- Closes small openings in the underside of a disk drive, so that no dust gets in past threads or the motor's end.
- Four places in each drive, 4,000,000 a year, all the same piece if possible.
- One is a round recess in the end of the motor, 8.4 mm across and 0.2 mm deep.
- Three are threaded through-holes in a flat painted casting: one M3, two M2.5.
- A circuit board lies 0.5 mm above the casting, on a foam pad with 9 mm openings at the two M2.5 holes.
- Slight pressure differences only, in the host's warm air stream.

The motor's recess is the tightest place, so it sets the size for all four: a disc of 8 mm drops into 8.4 mm with 0.2 mm to spare all round. Over the M3 hole the same disc leaves a ring 2.5 mm wide to stick down, and it also fits the foam's 9 mm openings.

I cut it from adhesive-backed PET film, 0.1 mm thick, on a steel-rule die. That is half the depth of the recess and a fifth of the gap under the board, so it touches nothing above. A plug or a drop of sealant would also close a thread, but a disc goes on in one move and can be seen to be there.

The part in FreeCAD (millimetres):

```python
"""Shaft seal. Lies in the recess in the motor's end; three more shut the casting's threaded holes."""

import FreeCAD as App
import Part
from FreeCAD import Vector

LABEL_T = 0.1

diameter = 8

result = Part.makeCylinder(diameter / 2, LABEL_T, Vector(0, 0, 0), Vector(0, 0, 1))
Part.show(result)
```
